A light indoor robot, about 0.46 kg loaded, runs on two of these, so we need 4,000 a year.

The axle stands 21.5 mm above the floor and that height is fixed. The rigid hub is 13 mm wide and 27.4 mm in diameter, with a collar 29.6 mm in diameter and 9 mm wide round its middle. Measured from the wheel's mid-plane, the chassis edge is 11.5 mm inboard, in a notch 53 mm long.

The tyre drives with up to 0.04 N m before it slips on table tops, floors and printed mats. If someone leans on the robot, each wheel can see 17 N; the tyre should then give way by about a millimetre, so that the casters beside it share the load. Worn tyres are changed by hand, without glue or tools.

Grip, softness and changing by hand all point to natural rubber, moulded as a hollow ring. The diameter is 43 mm, twice the axle height. At 18 mm wide, the inner side keeps 2.5 mm from the chassis.

Two beads, each 2 mm wide with a 26.6 mm bore, stretch by 0.8 mm onto the hub. The gap between them takes the hub's collar, which locates the tyre without glue.

Inside, a cavity 36.4 mm in diameter and 12.4 mm wide leaves a 3.3 mm crown, so the tread can flatten under a hand; how far is to be tested. Eighteen wavy grooves, 2.7 mm wide and 1.5 mm deep, cross the tread and leave 1.8 mm beneath.

The mould has two tread halves round a loose core. They part on a thin rib round the middle. The beads must stretch by 37% to come off the core, which this rubber allows.

The model, in CadQuery:

```python
"""Tyre. A hollow shell about z, whose two beads sit on the hub either side of its collar."""

import math
import cadquery as cq

TYRE_D = 43
TYRE_W = 18
TYRE_SHOULDER, TYRE_MOUTH_D = 2.5, 29.5
TYRE_ROOM_D, TYRE_ROOM_W = 36.4, 12.4
GROOVES, GROOVE_W, GROOVE_DEEP, GROOVE_SWING, GROOVE_WAVE, GROOVE_END_D = 18, 2.7, 1.5, 1.8, 24, 38
TREAD_RIB_W = 1
TREAD_RIB_SUNK = 0.6
HUB_D = 27.4
HUB_W = 13
COLLAR_D, COLLAR_W = 29.6, 9  # between the tyre's beads
TYRE_STRETCH = 0.8


def tread_groove():
    """One wavy groove: across the crown, down over both shoulders, and bridged by the thin middle rib."""
    r, half = TYRE_D / 2, TYRE_W / 2
    wave = [(GROOVE_SWING * math.sin(2 * math.pi * z / GROOVE_WAVE), z) for z in (k * (half + 1) / 4 for k in range(-4, 5))]
    a, b = ([(y + i * GROOVE_W / 2, z) for y, z in wave] for i in (-1, 1))
    groove = (
        cq.Workplane("YZ")
        .workplane(offset=GROOVE_END_D / 2 - 1)
        .moveTo(*a[0])
        .spline(a[1:], includeCurrent=True)
        .lineTo(*b[-1])
        .spline(b[-2::-1], includeCurrent=True)
        .close()
        .extrude(r - GROOVE_END_D / 2 + 2)
    )
    # the carcass that the groove leaves
    floor, end, rib = r - GROOVE_DEEP, GROOVE_END_D / 2, r - TREAD_RIB_SUNK
    carcass = (
        cq.Workplane("XZ")
        .polyline([(0, -half - 2), (end, -half - 2), (end, -half + 0.6), (floor, -half + TYRE_SHOULDER),
                   (floor, -TREAD_RIB_W / 2), (rib, -TREAD_RIB_W / 2), (rib, TREAD_RIB_W / 2), (floor, TREAD_RIB_W / 2),
                   (floor, half - TYRE_SHOULDER), (end, half - 0.6), (end, half + 2), (0, half + 2)])
        .close()
        .revolve(360, (0, 0, 0), (0, 1, 0))
    )
    return groove.cut(carcass)


r, half, bore, room = TYRE_D / 2, TYRE_W / 2, (HUB_D - TYRE_STRETCH) / 2, TYRE_ROOM_D / 2
side = [(r, half), (TYRE_MOUTH_D / 2, half), (bore, HUB_W / 2), (bore, COLLAR_W / 2), (COLLAR_D / 2, COLLAR_W / 2),
        (COLLAR_D / 2 + 1, TYRE_ROOM_W / 2), (room - 1, TYRE_ROOM_W / 2), (room, TYRE_ROOM_W / 2 - 1)]
groove = tread_groove()
tyre = (
    cq.Workplane("XZ")
    .polyline(side + [(x, -z) for x, z in reversed(side)])
    .close()
    .revolve(360, (0, 0, 0), (0, 1, 0))
    .edges(cq.selectors.RadiusNthSelector(-1))
    .fillet(TYRE_SHOULDER)
)
for i in range(GROOVES):
    tyre = tyre.cut(groove.rotate((0, 0, 0), (0, 0, 1), i * 360 / GROOVES))

result = tyre
```
